Inside a robot's waist, a cable harness about 18 mm thick, in a braided sleeve, runs up through a hollow gear shaft. The shaft spins at up to 4,750 rpm. The harness must never touch it.

Datum: the upper face of the shoulder's web, on the waist axis, measuring downward. The web has a 33 mm bore through its 9 mm, with a 0.5 mm chamfer at the lower edge. The shaft's 36 mm bore starts at 9.5 mm; the belt pulley on its end has the same bore and ends at 85.5 mm. Six M4 cap screws on a 45 mm circle hold the pulley; their heads spin with it and end at 89.5 mm. Below the shaft the harness runs off at about 35° to the axis. The web's top is flat to 42 mm diameter.

The part stands still with the shoulder while the harness twists ±170° inside it. It goes in from above, before the harness, and must stay put without screws. Some grease and warmth from the gear. 1,500 a year.

The harness rubs on this liner at every waist move, so it is of acetal, which slides well and does not mind grease. It is turned from bar.

The tube is 32.8 mm outside and 28 mm inside. That leaves 1.6 mm all round to the spinning shaft and 5 mm round the harness. It reaches 89 mm down, 3.5 mm past the pulley, so the braid cannot touch the pulley's edge. The heads of the pulley's screws end 0.5 mm lower than the liner, but 2.8 mm outside it. At 35° the braid moves out less than 0.4 mm over that height, so it clears them too.

Where it sits in the web it is 33.06 mm, a light press. A bead of 33.6 mm springs out at the web's lower chamfer, and a collar of 40 × 2 mm stops it on top: it snaps in from above and needs no screw. The bead still clears the shaft by 1.2 mm.

The bore opens to 31 mm at the collar, and slightly at the lower end, so that neither edge cuts the braid.

The part in build123d (millimetres):

```python
"""J1 cable guide."""

import math
from collections import namedtuple
from build123d import *

LEAD_IN = 0.5
PITCH = {2: 0.4, 3: 0.5, 4: 0.7, 5: 0.8, 6: 1, 8: 1.25}  # ISO 261
Ring = namedtuple("Ring", "bore od width")
HollowShaft = namedtuple("HollowShaft", "bore shaft end end_d pcd screw")
HOLLOW = {"J1": HollowShaft(36, 44, 39.5, 54, 45, 4), "J3": HollowShaft(29, 35, 33.5, 42, 35.5, 3), "J4": HollowShaft(23, 28, 31.5, 35, 29, 3)}


def plane(axis, at):
    """The plane square to an axis. Points on it are (y, z) for X, (x, z) for Y and (x, y) for Z."""
    return {"X": Plane.YZ.offset(at), "Y": Plane.XZ.offset(-at), "Z": Plane.XY.offset(at)}[axis[-1]]


def sign(way):
    return -1 if way[0] == "-" else 1


def toward(way):
    return Vector(*(sign(way) * (way[-1] == axis) for axis in "XYZ"))


def spot(way, at, point=(0, 0), turn=0):
    """A place on a plane, with its z along way and its x turned from the plane's."""
    base = plane(way, at)
    x_dir = base.x_dir * math.cos(math.radians(turn)) + base.y_dir * math.sin(math.radians(turn))
    return Plane(base.from_local_coords(point), x_dir=x_dir, z_dir=toward(way)).location


def polygon(points, radius=0, grow=0):
    area = sum(a[0] * b[1] - b[0] * a[1] for a, b in zip(points, points[1:] + points[:1]))
    with BuildSketch() as sketch:
        Polygon(*(points if area > 0 else points[::-1]), align=None)
        if grow:
            offset(amount=grow, kind=Kind.INTERSECTION)
        if radius:
            fillet(sketch.vertices(), radius)
    return sketch.sketch


def turned(profile):
    """A solid of revolution about z, from (diameter, z) points."""
    with BuildPart() as part:
        revolve(Plane.XZ * polygon([(d / 2, z) for d, z in profile]), Axis.Z)
    return part.part


def predrill(feature):
    """Diameter of the drill before a tap or reamer, and how much deeper it goes."""
    d, beyond = (feature.d - PITCH[feature.d], 2 * PITCH[feature.d]) if feature.kind == "tap" else (feature.d - 0.2, 1)
    return round(d + 0.001, 1), 0 if feature.other else beyond


def machine(features):
    """Cuts the features out of the part that is being built."""
    tools = []
    for f in features:
        depth, d, tilt = abs(f.top - f.bottom), f.d, Rot(0, f.tilt, 0)
        if f.shape:
            tools += [tilt * Solid.extrude(plane(f.way, f.bottom) * face, toward(f.way) * depth) for face in f.shape.faces()]
            continue
        wall = [(d, 0), (d, -depth)]
        if f.kind == "seat":
            wall = [(d + 2 * LEAD_IN, 0), (d, -LEAD_IN), (d, -depth)]
        if f.kind == "drill" and f.other:
            wall = [(f.other, 0), (d, (d - f.other) / 2), (d, -depth)]
        if f.kind in ("tap", "ream") and not f.other:
            core, beyond = predrill(f)
            wall += [(core, -depth), (core, -depth - beyond)]
        profile = [(0, 0), *wall, (0, wall[-1][1])]
        if f.kind in ("spigot", "step", "ring"):
            profile = [(f.other, 0), (f.other, -depth), (d, -depth)] + ([(d, -LEAD_IN), (d - 2 * LEAD_IN, 0)] if f.kind == "spigot" else [(d, 0)])
        tool = turned(profile).solid()
        tools += [tilt * spot(f.way, f.top, point) * tool for point in f.at]
    add(tools, mode=Mode.SUBTRACT)


J1_GUIDE = Ring(28, HOLLOW["J1"].bore - 3, 89)  # liner of the hollow shaft
GUIDE_COLLAR = (7, 2)  # how much wider than the liner, and how thick
Lathe = namedtuple("Lathe", "outside inside")


def guide_profile(guide, seat):
    """A liner that keeps the harness off a spinning hollow shaft. It is pressed into a wall until its bead snaps out behind.
    seat is the length of the wall's bore down to its chamfer. z = 0 is the wall's upper face, and z runs downward."""
    collar, high, tight = guide.od + GUIDE_COLLAR[0], GUIDE_COLLAR[1], guide.od + 0.06
    bead = [(guide.od - 0.2, seat + 4), (guide.od + 0.6, seat + 1.2), (guide.od + 0.6, seat + 0.7), (tight, seat)]
    return Lathe([(guide.od - 0.6, guide.width), (guide.od - 0.2, guide.width - 1), *bead, (tight, 0), (collar, 0), (collar, -high)],
                 [(guide.bore + 0.6, guide.width), (guide.bore, guide.width - 1), (guide.bore, -high + 1.5), (guide.bore + 3, -high)])


J1_CABLE_GUIDE = guide_profile(J1_GUIDE, 8.5)
profile = J1_CABLE_GUIDE
features = ()

with BuildPart() as part:
    add(turned(profile.outside + profile.inside[::-1]))
    if features:
        machine(features)

result = part.part
```
